- Joins a robot car's wheel to its gear motor; 2,000 a year.
- All distances run outward from the gearbox's face, in mm.
- Motor: boss 12 across and 6 high; shaft 6 across, ending at 21 with a 0.5 chamfer, and with a flat (5.5 over it) from 9 to the end.
- Wheel hub: its inner face lies at 25.5 and it is 6 thick there, in two halves of 3, with a 12 bore. Four M3 screws come from outside on a 22 circle, and reach 4.5 past the inner face.
- The hub's recess has ribs, which leave 34 across free around the shaft.
- Torque up to 1.0 N m in both directions, and 20 N of wheel load acting at 28.5.
- The wheel must run true, stand at the right distance without measuring, and come off without loosening the shaft joint.

Running true means that bore, flange face and spigot must share one axis, so this is a turned part. I take 6061-T6, anodised black.

The 6.02 mm bore is blind. The shaft's end stops on a step, and that sets the wheel's distance and leaves 1.5 mm to the gearbox's boss. A 4 mm vent runs on through, so no air is trapped.

The sleeve is 16 mm across and 13 mm long. Its 5 mm wall takes two M4 x 5 set screws at 90°, one on the shaft's flat. At 3 mm radius, 1.0 N m is 333 N, which is why one screw has to find the flat.

The flange is 30 mm across and 5 mm thick, tapped M3 in four places. At 11 mm radius each screw sees 1000 / 11 / 4 = 23 N. A spigot of 11.85 mm reaches 5.5 mm into the hub and centres nearly its whole thickness. The wheel comes off by its own four screws, and the set screws stay tight.

The part in CadQuery (millimetres):

```python
"""Coupling. Pushed on until the shaft's end seats, 1.5 clear of the gearbox's boss; its spigot centres both hub halves.
z runs outward along the axle; z = 0 is the middle of the wheel, 28.5 from the gearbox's face."""

import cadquery as cq

TRACK = 213
HUB_WEB = 3
HUB_BORE, HUB_BOLTS, HUB_BOLT_R = 12, 4, 11
FLANGE_D, FLANGE_T, SLEEVE_D, SLEEVE_L, SPIGOT_L = 30, 5, 16, 13, 5.5  # coupling
SPIGOT_D, COUPLING_BORE, COUPLING_CHAMFER = HUB_BORE - 0.15, 6.02, 0.5
COUPLING_PILOT, COUPLING_VENT, REAM_SHORT = 5.8, 4, 0.3  # the shaft stops on the step between pilot and vent
SET_SCREW_Z, SET_SCREW_ANGLES = -HUB_WEB - FLANGE_T - SLEEVE_L / 2, (0, 90)  # the first bears on the flat
SHAFT_L = 21
PLATE = 2
HALF_W = 80
SHAFT_Z = HALF_W - PLATE - TRACK / 2  # the gearbox's face, from the middle of its wheel


back, end, tip = -HUB_WEB - FLANGE_T, -HUB_WEB - FLANGE_T - SLEEVE_L, SPIGOT_L - HUB_WEB
bore, sleeve, flange, spigot, c = COUPLING_BORE / 2, SLEEVE_D / 2, FLANGE_D / 2, SPIGOT_D / 2, COUPLING_CHAMFER
seat, pilot, vent = SHAFT_Z + SHAFT_L, COUPLING_PILOT / 2, COUPLING_VENT / 2

coupling = (
    cq.Workplane("XZ")
    .polyline([
        (bore + c, end), (sleeve - c, end), (sleeve, end + c), (sleeve, back),
        (flange - c, back), (flange, back + c), (flange, -HUB_WEB - c), (flange - c, -HUB_WEB),
        (spigot, -HUB_WEB), (spigot, tip - c), (spigot - c, tip), (vent, tip),
        (vent, seat), (pilot, seat), (pilot, seat - REAM_SHORT), (bore, seat - REAM_SHORT), (bore, end + c),
    ])
    .close()
    .revolve(360, (0, 0), (0, 1))
    .edges("%CIRCLE")
    .filter(lambda e: abs(e.Center().z - back) < 0.01 and e.radius() < sleeve + c)
    .fillet(0.4)
)

bolt_holes = (
    cq.Workplane("XY", origin=(0, 0, back))
    .polarArray(HUB_BOLT_R, 45, 360, HUB_BOLTS)
    .circle(3 / 2)
    .extrude(FLANGE_T)
)
coupling = coupling.cut(bolt_holes)

for angle in SET_SCREW_ANGLES:
    set_screw = cq.Workplane("YZ", origin=(0, 0, SET_SCREW_Z)).circle(4 / 2).extrude(sleeve)
    coupling = coupling.cut(set_screw.rotate((0, 0, 0), (0, 0, 1), angle))

result = coupling
```
